A fine screw shifts a sealing head across its rail by 4 mm. This part is the screw's fixed bearing.

- Datum: screw axis at the rail's flank; y up, z outward, mm.
- Screw journal 3.96 across. A clip runs on the inner side; on the outer side a wave washer of 14 outside diameter presses with 25 N and stops the screw from drifting.
- The rail is cut away from y −4 upward. Below, it has M3 threads at x ±5, y −15.
- The sliding head's tail passes 12 to one side of the axis.
- Turned by finger, now and then; allow 50 N along the screw if it is forced against its lock.
- Two to a machine, 300 a year.

A screw that both pushes and pulls needs a bearing held between its head and its clip. The rail is open at that height, so a plate bridges up from the solid metal below.

It is milled from 6061 and anodised, which gives the steel journal and the washer a hard face to turn on. The hole is 4.0 mm, 0.04 mm over the journal.

The outline is 18 × 28 mm. It reaches 8 mm above the axis and 9 mm to each side, so the 14 mm washer bears all round, and 3 mm is left to the passing tail. The thickness is 4 mm. A forced 50 N acts 15 mm above the two 3.4 mm screw holes: 750 N·mm / (11.2 × 4²/6) = 25 MPa, which the alloy takes easily. Corners are rounded to 2 mm.

The part in FreeCAD (millimetres):

```python
"""Adjuster plate. Origin: on the rail's flank, on the adjusting screw's axis."""

import FreeCAD as App
import Part
from FreeCAD import Vector

CLEAR = {3: 3.4, 4: 4.5, 5: 5.5, 6: 6.6}
ADJUSTER_T = 4
ADJUSTER_SCREWS = (-5, 5)
ADJUSTER_DROP = 15
ADJUSTER_D = 4


def block(x0, x1, y0, y1, z0, z1):
    return Part.makeBox(x1 - x0, y1 - y0, z1 - z0, Vector(x0, y0, z0))


def drill(shape, points, d, depth):
    return shape.cut([Part.makeCylinder(d / 2, depth, point) for point in points])


part = block(-9, 9, -ADJUSTER_DROP - 5, 8, 0, ADJUSTER_T)
upright = [e for e in part.Edges if e.BoundBox.ZLength > ADJUSTER_T / 2]
part = part.makeFillet(2, upright)
part = drill(part, [Vector(0, 0, 0)], ADJUSTER_D, ADJUSTER_T)
part = drill(part, [Vector(x, -ADJUSTER_DROP, 0) for x in ADJUSTER_SCREWS], CLEAR[3], ADJUSTER_T)

result = part
Part.show(result)
```
